- Brings charging current, about 0.2 A, from a bench stand's pin to the circuit board of a hand-held pipette. The stand has two pins, 16 mm apart, and each needs its own contact.
- Datum: the board's front face, at a row of two 1.2 mm holes, 3.4 mm apart. The board is 1 mm thick and ends 2.4 mm beyond the row.
- The way out is a gap over the board, 4.5 mm wide and 0.76 mm high.
- Outside, the handle's crown has a flat seat 4.5 mm wide. At board level it lies 5.2 mm beyond the row; it rises to about 6.3 mm above the board, leaning 10° back towards the row. At mid-width it is sunk about 0.26 mm into the crown.
- The pin presses on the contact there; the board must not carry that push.
- Wiped with 70% ethanol, touched by hands.
- 40,000 a year.

The pin's push should end in the plastic, not in the solder. So the contact comes out along the board, turns up and lies with its plate on the crown's seat, which backs it.

It is one strip of brass, 0.46 mm thick, blanked and bent twice: 90° above the legs and 100° at the crown, to follow the 10° lean. The inner bend radius is 0.3 mm, about two thirds of the strip's thickness, which brass takes. A radius of 0.5 mm would be too large for the contact to sit down: the lower bend would start 0.5 mm inside the holes and meet their rims while the strip is still 0.13 mm off the board, and the upper bend would then bite 0.09 mm into the shell's edge between gap and seat. With 0.3 mm the rims hold the strip only 0.03 mm off the board, and the upper bend clears the shell's edge by 0.04 mm. Gold plating keeps the touched face from tarnishing.

The plate is 4.3 mm wide, so a pin may land 2 mm to either side and still touch. At mid-width it stands about 0.25 mm proud of the crown, and the pin meets metal first.

Two legs, 0.9 mm wide, keep it from turning while it is soldered. Their diagonal is 1.01 mm in a 1.2 mm hole, and they reach 1 mm past the board for the solder. Together they measure 0.83 mm², so 0.2 A does not warm them.

CAD program (build123d, mm):

```python
"""Stand contact. The origin lies in the plane of the board's front face, midway between the two holes but 4 mm beyond their row, towards the crown, and so 1.6 mm past the board's edge; z points off the board."""

from math import cos, radians, tan
from build123d import *

UP = (Align.CENTER, Align.CENTER, Align.MIN)
LEAN = 27
TOP_SLOPE = 17
BOARD_DEPTH = 10.2
CONTACT_Y = -4
CONTACT_W = 4.3
CONTACT_H = 6
CONTACT_T = 0.46
CONTACT_R = 0.3  # inside the bends; a larger one rides on the rims of the board's holes
CONTACT_SUNK = 0.5
CONTACT_LEG = 1.7
LEG_W = 0.9
LEG_L = 2
TOP_RISE = tan(radians(LEAN - TOP_SLOPE))


def contact_path():
    """The stand contact's middle line as (y, height above the board): up from its legs, along the board, and forward over the crown."""
    plate = (CONTACT_T / 2 - CONTACT_SUNK) / cos(radians(LEAN - TOP_SLOPE))
    return [(CONTACT_Y, -LEG_L), (CONTACT_Y, CONTACT_T / 2), *[(plate + (BOARD_DEPTH - z) * TOP_RISE, z) for z in (CONTACT_T / 2, CONTACT_H)]]


with BuildPart() as contact:
    with BuildLine(Plane.YZ) as path:
        FilletPolyline(*contact_path(), radius=CONTACT_R + CONTACT_T / 2)
    with BuildSketch(Plane((0, CONTACT_Y, -LEG_L))):
        Rectangle(CONTACT_W, CONTACT_T)
    sweep(path=path.line)
    with Locations((0, CONTACT_Y, -LEG_L)):
        Box(2 * CONTACT_LEG - LEG_W, 1, LEG_L, align=UP, mode=Mode.SUBTRACT)

result = contact.part
```
